This is the cover for a long side of the cabinet, wrapping round both corners. It must lie flush with a plinth below and a band above, which are 1,100 mm long with 60 mm corner radii and leave a gap 610 mm high. Measure from the skin's outer face and from the middle of that gap. At each end a post's outer face stands 513 mm from mid-length, with M5 threads 89 mm behind the face at heights of -150.5, 29.5 and 209.5 mm. The welded frame may be up to 3 mm out across the cabinet and 1.5 mm along it. A door or panel 28.5 mm deep fills each end, flush, starting 79 mm behind the face. The door's two hinges need M5 screws 113 mm behind the face, at heights of ±167 and ±203 mm. Two skins face each other, half a turn apart, and only one carries the hinges. No screw may show. 120 a year.

One sheet does it all if its ends fold inward behind the door. I use 1.5 mm DC01, cut by laser, folded, then pressed at the corners to the 60 mm radius in many small strokes of a narrow punch, from the ends inward, since the folded ends leave no room for a roll or for a punch of the full radius. At 608 mm high it leaves a 1 mm gap above and below.

Behind each corner the sheet turns in and forms a jamb 515 mm from the middle. That is 2 mm off the post, which leaves room for a shim when the frame is out. The jamb's holes are level slots, 11.5 x 5.5 mm, so each M5 screw has 3 mm each way. Door and end panel then hide the screws.

The hinge slots are at one end only. Turned half round, the same skin serves the other side, where they land at the door, so there is one part instead of a left and a right.

Lips 20 mm deep stiffen the long edges. Each has two 5.5 mm holes, out of sight, by which the skin is held for deburring and hung for coating.

The model, in build123d:

```python
"""Side skin. The front skin as it stands, with z = 0 at half its height and y = 0 in the middle of the cabinet, so that its outer face lies at y = -450; the rear one is the same."""

from build123d import *

CLEAR = {2: 2.4, 3: 3.4, 4: 4.5, 5: 5.5, 6: 6.6, 8: 9, 10: 11, 12: 12.5, 16: 18}
LENGTH, WIDTH, HEIGHT, CORNER = 1100, 900, 850, 60
FLOOR_GAP, PLINTH_H, BAND_H = 70, 70, 100  # the feet are set for the working height of 850
BAND_T, SKIN_T, BEND_R = 2, 1.5, 1.5
PLINTH_TOP, BAND_Z = FLOOR_GAP + PLINTH_H, HEIGHT - BAND_H
OPENING = 373.5  # half the width of the opening in each end
FLOOR_Z, FLOOR_T = 128, 10
TUBE = 80
POST_X, POST_Y = 473, 385
DECK_T = 25
PAD_T = 12
FLOOR_TOP, DECK_TOP = FLOOR_Z + FLOOR_T, HEIGHT - BAND_T
DECK_Z = DECK_TOP - DECK_T
LOW_RAIL_Z, TOP_RAIL_Z = FLOOR_TOP + TUBE / 2, DECK_Z - PAD_T - TUBE / 2
POST_Z = (TOP_RAIL_Z + LOW_RAIL_Z) / 2
POST_FACE, RAIL_FACE = POST_X + TUBE / 2, POST_Y - TUBE / 2
SKIN_Z, SKIN_H, SKIN_LIP = (PLINTH_TOP + BAND_Z) / 2, BAND_Z - PLINTH_TOP - 2, 20
JAMB_Y, JAMB_SCREW_Y, JAMB_SCREW_PITCH = 328, 361, 180  # the skins' ends fold in and are screwed to the posts
JAMB_PLAY = 2
SLOT_PLAY = 3
JAMB_X = POST_FACE + JAMB_PLAY
JAMB_SCREWS = [POST_Z + k * JAMB_SCREW_PITCH for k in (-1, 0, 1)]
DOOR_LUG = 16
HINGE_Z, HINGE_HOLE_Y, HINGE_HOLES = (SKIN_Z - 185, SKIN_Z + 185), RAIL_FACE - DOOR_LUG / 2, 36
DOWN = (Align.CENTER, Align.CENTER, Align.MAX)
FLIP = Rot(180, 0, 0)


def pair(x):
    return [(-x, 0), (x, 0)]


def on_face(spots, z, under=False):
    """Places on a level face; their z points out of it."""
    return [Pos(x, y, z) * (FLIP if under else Rot()) for x, y in spots]


def facing(origin, out, across=None):
    return Plane(origin=origin, z_dir=out, x_dir=across).location


def folded(points, radii, thickness, plane=Plane.XY):
    """The section of a bent strip, from its middle line and the inside radius of each bend."""
    with BuildSketch(plane) as sketch:
        with BuildLine():
            FilletPolyline(points, radius=[r + thickness / 2 for r in radii])
        trace(line_width=thickness)
    return sketch.sketch


def drilled(places, diameter, depth):
    with Locations(*places):
        Cylinder(diameter / 2, depth, align=DOWN, mode=Mode.SUBTRACT)


def around(centre, spots):
    return [(centre[0] + x, centre[1] + y) for x, y in spots]


BEND = BEND_R + SKIN_T
SKIN_LIP_L = LENGTH - 2 * CORNER - 40


def flange(length, leg):
    """An edge folded down from a sheet whose face is z = 0; the bend starts on the x axis and turns toward +y."""
    with BuildPart() as edge:
        extrude(folded([(-1, -SKIN_T / 2), (BEND - SKIN_T / 2, -SKIN_T / 2), (BEND - SKIN_T / 2, -leg)], [BEND_R], SKIN_T, Plane.YZ), length / 2, both=True)
    return edge.part


JAMB_SPOTS = [(JAMB_SCREW_Y, z - SKIN_Z) for z in JAMB_SCREWS]
HINGE_SPOTS = [(HINGE_HOLE_Y, z - SKIN_Z + side * HINGE_HOLES / 2) for z in HINGE_Z for side in (-1, 1)]


def screw_slots(spots, plane=Plane.XY):
    """Level slots for the M5 screws that go into the welded frame."""
    with BuildSketch(plane) as slots, Locations(*spots):
        SlotCenterToCenter(2 * SLOT_PLAY, CLEAR[5])
    return slots.sketch


SKIN_HANGERS = around((0, 12 - WIDTH / 2), pair(400))  # in both lips: the skin is held by them for deburring and hangs by them for coating

half = SKIN_T / 2
end = [(JAMB_X + half, -JAMB_Y), (JAMB_X + half, -OPENING - half), (LENGTH / 2 - half, -OPENING - half), (LENGTH / 2 - half, half - WIDTH / 2)]
radii = [BEND_R, BEND_R, CORNER - SKIN_T]
with BuildPart() as skin:
    extrude(folded([(-x, y) for x, y in end] + end[::-1], radii + radii[::-1], SKIN_T), SKIN_H / 2, both=True)
    for side in (-1, 1):
        with Locations(facing((0, -WIDTH / 2, side * (SKIN_H / 2 - BEND)), (0, -1, 0), (side, 0, 0))):
            Box(SKIN_LIP_L + 2 * SKIN_T, BEND, SKIN_T, align=(Align.CENTER, Align.MIN, Align.MAX), mode=Mode.SUBTRACT)
            with Locations(*[(end * (SKIN_LIP_L + SKIN_T) / 2, 0, 0) for end in (-1, 1)]):
                Box(SKIN_T, 2 * SKIN_T, SKIN_T, align=DOWN, mode=Mode.SUBTRACT)  # reliefs
            add(flange(SKIN_LIP_L, SKIN_LIP))
    for side, spots in ((1, JAMB_SPOTS), (-1, JAMB_SPOTS + HINGE_SPOTS)):
        extrude(screw_slots([(-y, z) for y, z in spots], Plane.YZ.offset(side * JAMB_X)), side * SKIN_T, mode=Mode.SUBTRACT)
    drilled(on_face(SKIN_HANGERS, SKIN_H / 2), CLEAR[5], SKIN_H)

result = skin.part
```
